- Closes the wiring room in the underside of a handlebar switch housing, and comes off when a switch is changed.
- Datum: the underside's rear corner at the grip end; x along the bar, y forwards. The underside is 49.5 mm by 31 mm.
- Wiring room: x 5 to 46, y 11 to 18.5, widening to y 26.5 between x 36 and 46.
- M3 threads in the housing at (17.1, 7), (32.4, 7) and (32, 23).
- Two 10.5 mm holes at (7.5, 26.25) and (22.5, 26.25) must stay open for a hexagon key.
- A foam gasket, 1 mm thick, is squeezed by 0.3 mm between it and the housing.
- Spray from the front wheel, washing, road salt. Not seen from the saddle.
- 400 a year.

Spray and salt reach this face, but nobody sees it, so a flat plate of stainless 304 does without any coating. It is cut from 1 mm sheet and tumbled, with no bends or tooling.

The outline is an L. It covers the wiring room with a margin of 2.25 mm or more for the gasket, and steps back round the two key holes. The step's edges lie at x 28.25 and y 20.75, which clears the nearer hole by 0.5 mm and both holes by 0.25 mm in y. The bar's screws can thus be reached without opening the wiring.

Three 3.4 mm holes match the threads. Two lie behind the room and one beside its wide part, so the plate is held on both sides of the opening. The soft foam needs little force, which suits a 1 mm plate. All corners have a 2 mm radius.

CAD program (CadQuery, mm):

```python
"""Cover. x is as in the brief; y = 0 lies 47.5 mm forward of the brief's datum. z runs up from the outer face to the gasket."""

import cadquery as cq

M3_CLEAR = 3.4
BOX_L = 49.5
BUTTON_PITCH = 15.25
COVER = [(2.5, -44.5), (48.5, -44.5), (48.5, -18.5), (28.25, -18.5), (28.25, -26.75), (2.5, -26.75)]
COVER_R = 2
COVER_T = 1
COVER_SCREWS = [*((BOX_L / 2 + k * BUTTON_PITCH / 2, -40.5) for k in (-1, 1)), (32, -24.5)]

cover = (
    cq.Workplane("XY")
    .polyline(COVER)
    .close()
    .extrude(COVER_T)
    .edges("|Z")
    .fillet(COVER_R)
    .faces(">Z")
    .workplane(origin=(0, 0, 0))
    .pushPoints(COVER_SCREWS)
    .hole(M3_CLEAR)
)

result = cover
```
